- One of two feet by which a welded frame hangs from a crane carriage.
- Datum: midway between its two M12 bolts, which stand 60 mm apart along the rail. The carriage's holes are 14 mm.
- Below it stands a wall, 125 mm long and 10 mm thick, with its outer face 34 mm inward of the datum. It is joined to the plate from both sides.
- Two upright gussets, 80 mm deep, run outward from the wall 51.5 mm either side of the datum. On one foot they end 1 mm beyond the bolts, on the other 32 mm.
- Above it lies a flat packing, clamped by the bolts.
- Room outward of the bolts: 53 mm.
- The wall pulls down with up to 23.7 kN in an earthquake.
- Indoors; 500 a year.

The wall's face stands 34 mm from the bolts, which makes 23.7 kN × 34 mm = 806 N·m. A bare plate of 125 × 12 mm would see 269 MPa, more than S235 stands. Between wall and bolts the gussets carry that bending, so 12 mm of mild steel should be enough to spread the bolts' clamping and feed the gussets.

The plate is 125 mm long, like the wall. Outward it ends 34 mm from the bolts, just past the longest gusset. Inward it runs 12 mm beyond the wall's inner face, which leaves a ledge for a fillet weld on that side. The 14 mm holes match the carriage's and give an M12 bolt 2 mm to find its place.

Laser cutting makes outline and holes in one go. The corners have a 2 mm radius. The clamped faces stay free of paint.

The part in build123d (millimetres):

```python
"""Mounting plate. The origin lies between the bolt holes; the outer edge is toward -Y."""

from build123d import *

BODY_LENGTH = 125
MOUNT_THICKNESS = 12
MOUNT_WIDTH = 90
MOUNT_SPAN = 292
MOUNT_CORNER_R = 2
BOLT_PITCH = 60
BOLT_SPAN = 224
BOLT_EDGE = (MOUNT_SPAN - BOLT_SPAN) / 2
BOLT_HOLE = 14
ON_BASE = (Align.CENTER, Align.MIN)


def pair(pitch, y=0):
    """Two places, a pitch apart along X."""
    return [(-pitch / 2, y), (pitch / 2, y)]


with BuildPart() as plate:
    with BuildSketch() as outline:
        with Locations((0, -BOLT_EDGE)):
            Rectangle(BODY_LENGTH, MOUNT_WIDTH, align=ON_BASE)
        fillet(outline.vertices(), MOUNT_CORNER_R)
    extrude(amount=MOUNT_THICKNESS)
    with Locations(*pair(BOLT_PITCH)):
        Hole(BOLT_HOLE / 2)

result = plate.part
```
